The only source of power in a walking toy. It is wound from the inside and must deliver at least 40 N·mm when tight, after at least 4 turns.

- Inside: a steel core of 6.5 mm diameter. A 1.5 mm pin stands out of it by about 0.5 mm on one side only. It must catch the spring in winding and slip free when the core is turned backward.
- Outside: a fixed round pillar of 3.5 mm, its axis 15 mm from the core's. The end must stay on it and be able to swivel.
- Room: radius 11.5 mm round the core, more only toward the pillar, and 5.9 mm between a frame plate and a turning gear. The pin is 3.1 mm from the plate.
- An owner may go on turning when it is tight, with 0.5 N·m.
- Lightly oiled, indoors. One per toy, 2,000 a year.

Torque and turns have to come out of a ring between radii 3.25 and 11.5 mm. A strip of 5 × 0.2 mm leaves side clearance in the 5.9 mm gap. About 430 mm of it works, so 4.4 turns give 700 N·mm² × 27.6 rad/430 mm = 45 N·mm. At rest it has about 10 coils; packed solid on the core it would have nearly 15, so 4.4 turns fit.

Bending stress is 45/(5 × 0.2²/6) = 1,350 MPa, which calls for hardened and tempered spring steel. The strip is pierced and coiled soft and hardened afterwards, because the outer loop is too tight to bend hard.

The first coil lies round the core over 240° and has a 2.2 mm eye for the pin. If it were made to the core's own size, 6.5 mm inside, nothing would press the eye down over the pin, and the pin might fail to catch it. Before hardening, this coil is therefore bent 15° further than it sits, to 6.7 × 240/255 − 0.2 = 6.1 mm inside, so that it grips the core. It is drawn in that form, before it is opened over the core. At 0.5 N·m the eye's section carries at most 149 N on 0.56 mm², 266 MPa.

The outer end runs straight to the pillar, loops round it with 0.2 mm of play and laps back on itself, with a 1.6 mm rivet hole through both layers.

The part in build123d (millimetres):

```python
"""Mainspring at rest, before its first coil is opened over the core. The core's axis is z; z = 0 is the strip's edge, 0.6 mm from the frame plate."""

import math
from build123d import *

PLAY = 0.1  # of the rivet in its hole
SLOT_PLAY = 0.2  # of the pillar in the loop
ARBOR_Z = 77
HIP_Z = 62
RIVET_D = 1.5
PILLAR_D = 3.5
CORE_D = 6.5
SPRING_W = 5
SPRING_T = 0.2
SPRING_HALF_TURNS = 20
SPRING_EYE, SPRING_HUG = 2.2, 240  # its first coil clasps the core over this angle
SPRING_CLASP = 15  # that coil is bent so many degrees further than it sits, which keeps the eye down on the hook
SPRING_RIVET_AT = 2


def polar(r, angle):
    return r * math.cos(math.radians(angle)), r * math.sin(math.radians(angle))


ARBOR_TURN = 30  # the pillar lies this many degrees from -y, toward -x
SPRING_IN, SPRING_LAP = (CORE_D + SPRING_T) / 2, SPRING_T + 0.02
CLASP_ANGLE = SPRING_HUG + SPRING_CLASP
CLASP_R = SPRING_IN * SPRING_HUG / CLASP_ANGLE  # the same length of strip, bent tighter
CLASP = Vector(0, SPRING_IN - CLASP_R)  # the tighter coil's centre; it runs into the next coil where it does on the core
SPRING_START, SPRING_HEADING = CLASP + Vector(polar(CLASP_R, CLASP_ANGLE - 270)), Vector(polar(1, CLASP_ANGLE))
EYE_ANGLE = 90 + 180 * CLASP_ANGLE / SPRING_HUG  # on the core the eye comes to -90, where the hook stands
LOOP_R = (PILLAR_D + SLOT_PLAY + SPRING_T) / 2
LOOP_DOWN, SPRING_RUN = polar(ARBOR_Z - HIP_Z, ARBOR_TURN)
LOOP_NECK = math.degrees(math.acos(SPRING_LAP / 2 / LOOP_R))
SPRING_TAIL = SPRING_RUN - polar(2 * LOOP_R, LOOP_NECK)[1]
SPRING_OUT = LOOP_DOWN - LOOP_R
SPRING_RADII = [SPRING_IN + (SPRING_OUT - SPRING_IN) * k / SPRING_HALF_TURNS for k in range(SPRING_HALF_TURNS)]
SPRING_RIVET = Plane((-SPRING_RIVET_AT, -SPRING_OUT - SPRING_LAP - SPRING_T / 2, SPRING_W / 2), x_dir=(1, 0, 0), z_dir=(0, 1, 0))

with BuildPart() as spring:
    with BuildSketch():
        with BuildLine() as line:
            last = JernArc(SPRING_START, SPRING_HEADING, CLASP_R, -CLASP_ANGLE)
            for radius in SPRING_RADII[1:]:
                last = JernArc(last @ 1, last % 1, radius, -180)
            last = Line(last @ 1, last @ 1 - Vector(SPRING_RUN, 0))
            last = JernArc(last @ 1, last % 1, LOOP_R, 180 + LOOP_NECK)
            last = JernArc(last @ 1, last % 1, LOOP_R, -LOOP_NECK)
            Line(last @ 1, last @ 1 + Vector(SPRING_TAIL, 0))
        trace(line.line, SPRING_T)
    extrude(amount=SPRING_W, dir=(0, 0, 1))
    with Locations(SPRING_RIVET):
        Cylinder((RIVET_D + PLAY) / 2, 2 * (SPRING_LAP + SPRING_T + PLAY), mode=Mode.SUBTRACT)
    with Locations(Plane(CLASP + Vector(*polar(CLASP_R - 0.1, EYE_ANGLE), SPRING_W / 2), z_dir=(*polar(1, EYE_ANGLE), 0))):
        Cylinder(SPRING_EYE / 2, 3 * SPRING_T, mode=Mode.SUBTRACT)

result = spring.part
```
